- Links the steering arm of a child's kart to the arm of one front wheel, pushing and pulling.
- Datum: the inner pin's centre. The outer pin's centre is 230.7 mm away when the wheels point straight ahead.
- At each pin the link turns on a fixed steel bush, 8 mm across, with 4 mm between its flange and the arm.
- The inner pin leans back 11° more than the outer one, which is upright. Seen along the link, the two pins are twisted by that angle.
- The pins tilt a little more as the wheels steer, so some play is needed.
- Load: 14 N m on the steering shaft. Near full lock its lever on the link falls to about 33 mm, which gives 420 N either way.
- It hangs in the open, close to the ground.
- This hand: 30,000 a year.

Ball joints would take the tilt, but two of them cost more than the link. I use 8 mm round rod in S235 with both ends flattened and pierced. Each flat is 3.2 mm thick and about 15.7 mm wide.

As a strut, the round part buckles at π² x 210,000 x 201 / 230.7² = 7,800 N, far above 420 N. Beside the hole, 7.4 x 3.2 mm of steel remains, so the pull there is 18 MPa. The spare strength is for stones and kerbs.

The outer flat is twisted 11° against the inner one, so each lies square to its pin. The holes are 8.3 mm on 8 mm bushes, and the eye has 0.8 mm of end play, which lets it tilt a few degrees. The length is fixed by the piercing tool, so there's no thread to work loose, but the toe can't be adjusted. Black paint protects it.

CAD program (CadQuery, mm):

```python
"""Left tie rod. The origin is midway between the two pins, with x toward the outer pin and z up along the inner one."""

from math import atan2, cos, degrees, hypot, radians, sin
import cadquery as cq

WHEELBASE = 730
FRONT_DROP, REAR_DROP = 9, 35  # axles below the frame
LEAN = 13
COLUMN_X = 39
BEAM_Z = -4
KINGPIN_Y = 243
YOKE_HALF = 20
SPINDLE_ARM = 53
CONTROL_ARM = 46
CONTROL_Y = 14
ROD_D = 8
ROD_EYE = 10
ROD_FLAT = 28
ROD_HOLE = 8.3
ROD_BUSH_L = 4
RAKE = degrees(atan2(REAR_DROP - FRONT_DROP, WHEELBASE))
ROD_T = 0.4 * ROD_D
ROD_Z, ROD_TWIST = BEAM_Z - YOKE_HALF - ROD_BUSH_L / 2, LEAN - RAKE
OUTER_X = SPINDLE_ARM * cos(radians(ROD_TWIST)) - ROD_Z * sin(radians(ROD_TWIST))
INNER_X = COLUMN_X + CONTROL_ARM
ROD_L = hypot(OUTER_X - INNER_X, KINGPIN_Y - CONTROL_Y)
side = -1

flat, width = ROD_L / 2 + ROD_EYE - ROD_FLAT, 1.96 * ROD_D
blade = (
    cq.Workplane("XY", origin=(flat + ROD_FLAT / 2, 0, 0))
    .box(ROD_FLAT, width, ROD_T)
    .faces(">Z")
    .workplane(origin=(ROD_L / 2, 0, 0))
    .hole(ROD_HOLE)
)
eye = (
    cq.Workplane("YZ", origin=(flat - 1.2 * ROD_D, 0, 0))
    .circle(ROD_D / 2)
    .workplane(offset=1.2 * ROD_D)
    .rect(width, ROD_T)
    .loft()
    .union(blade)
)
rod = (
    cq.Workplane("YZ")
    .circle(ROD_D / 2)
    .extrude(flat - 1.2 * ROD_D, both=True)
    .union(eye.rotate((0, 0, 0), (1, 0, 0), -side * ROD_TWIST))
    .union(eye.rotate((0, 0, 0), (0, 0, 1), 180))
)

result = rod
```
